Needed: 100,000 double gears a year, for the first speed reduction in a solar toy car.

It turns freely on a fixed 2 mm steel pin between two walls 8.4 mm apart. Distances are from the wall on the motor's side.

- Driver: acetal pinion with 12 teeth, profile shift +0.3, from 0.8 to 4.7 mm. Centre distance 14.55 mm.
- Driven: acetal gear with 46 teeth, profile shift -0.3, from 4.55 to 7.05 mm. Centre distance 14.55 mm, on the opposite side.
- Both meshes: module 0.5, 20°, centres including 0.05 mm of play.
- Room: the box allows a radius of 12.3 mm.
- Speed about 470 rpm. Stall torque 2.1 mN m.
- The walls are ABS, so rubbing must stay light. A little silicone grease is allowed.
- A child slips the pin through by hand.
- Low cost, and damp air now and then.

Both centre distances fix the teeth: 46 to meet the pinion and 12 to drive the next gear. I mould them as one piece, so no joint has to carry torque.

Both neighbours are acetal, so this gear is PA6; unlike plastics wear each other less. At stall the small teeth see 2.1/3 = 0.7 N, which is light for a 2.5 mm wide mesh.

The large rim is 2.5 mm wide, on a web of 1.3 mm that keeps the moulding even and flat. The small teeth run from the web to the far end, so they cover the driven gear in spite of its float. A 4.4 mm hub carries the gear toward the motor's side.

The bore is 2.15 mm, for 0.15 mm of play on the pin. At 8 mm long the gear can't tilt much, and it keeps 0.2 mm to each wall, a little less lower down where the walls thicken. Only its small end faces can touch the ABS.

CAD program (CadQuery, mm):

```python
"""Cluster gear. The wall on the motor's side is at Z = 0, and the brief's distances run toward -Z. Only bearing_xs, the middles of the two walls, counts from the car's middle."""

from math import acos, cos, pi, radians, sin, tan
import cadquery as cq

round_draft = 0.8
lead_in = 0.3
shaft_d = 2
running_play = 0.15
module = 0.5
pressure_angle = 20
shift = 0.3
backlash = 0.04
long_tooth = 0.15  # more addendum on the large gears keeps the contact ratio over 1 when the seats are slack
dedendum = 1.4  # the small gears' roots are deeper by long_tooth, so that every tip clears by 0.25
cluster_teeth = (46, 12)
gear_face = 2.5
gear_web = 1.3
gear_rim = 1.3
gear_hub_d = 4.4
bearing_wall = 1
bearing_xs = (-1.6, -11)
gear_room = bearing_xs[0] - bearing_xs[1] - bearing_wall
hub_top, hub_bottom = -0.2, 0.2 - gear_room  # places along the gears' shafts
first_mesh_z = -2.4


def slope(angle):
    return tan(radians(angle))


def turned(profile):
    """A round feature about a vertical axis, from (diameter, z) pairs."""
    points = [(0, profile[0][1]), *[(d / 2, z) for d, z in profile], (0, profile[-1][1])]
    return cq.Workplane("XZ").polyline(points).close().revolve(360, (0, 0, 0), (0, 1, 0))


def opened(d, length):
    """A diameter after a length of draft."""
    return d + 2 * length * slope(round_draft)


def bore(d, low, high):
    """A through hole with a lead-in at both mouths."""
    return turned([(d + 2 * lead_in, low), (d, low + lead_in), (d, high - lead_in), (d + 2 * lead_in, high)])


def root_radius(teeth, shifted):
    return module * (teeth / 2 - dedendum + shifted - (long_tooth if shifted > 0 else 0))


def gear_outline(teeth, shifted, z):
    """Involute teeth at height z, with a tooth on +X."""
    alpha = radians(pressure_angle)
    pitch = module * teeth / 2
    base, root, tip = pitch * cos(alpha), root_radius(teeth, shifted), pitch + module * (1 + shifted + (long_tooth if shifted < 0 else 0))
    involute = lambda r: tan(acos(base / r)) - acos(base / r)
    half = lambda r: (module * (pi / 2 + 2 * shifted * tan(alpha)) - backlash) / (2 * pitch) + involute(pitch) - involute(max(r, base))
    flank = base + 0.4 * (tip - base)
    polar = lambda r, a: (r * cos(a), r * sin(a))
    step = 2 * pi / teeth
    outline = cq.Workplane("XY", origin=(0, 0, z)).moveTo(*polar(root, -half(root)))
    for k in range(teeth):
        middle = k * step
        outline = (
            outline.lineTo(*polar(base, middle - half(base)))
            .threePointArc(polar(flank, middle - half(flank)), polar(tip, middle - half(tip)))
            .threePointArc(polar(tip, middle), polar(tip, middle + half(tip)))
            .threePointArc(polar(flank, middle + half(flank)), polar(base, middle + half(base)))
            .lineTo(*polar(root, middle + half(root)))
            .threePointArc(polar(root, middle + step / 2), polar(root, middle + step - half(root)))
        )
    return outline.close()


def webbed_gear(teeth, shifted, low, high):
    """A toothed rim on a thin web, from height low to high."""
    inner = root_radius(teeth, shifted) - gear_rim
    gear = gear_outline(teeth, shifted, low).extrude(high - low)
    for face, way in ((low, 1), (high, -1)):
        recess = cq.Workplane("XY", origin=(0, 0, face)).circle(inner).extrude(way * (high - low - gear_web) / 2)
        gear = gear.cut(recess)
    return gear


result = (
    webbed_gear(cluster_teeth[0], -shift, first_mesh_z - gear_face / 2, first_mesh_z + gear_face / 2)
    .union(gear_outline(cluster_teeth[1], shift, hub_bottom).extrude(first_mesh_z - hub_bottom))
    .union(turned([(opened(gear_hub_d, 2), first_mesh_z), (gear_hub_d, hub_top)]))
    .cut(bore(shaft_d + running_play, hub_bottom, hub_top))
)
```
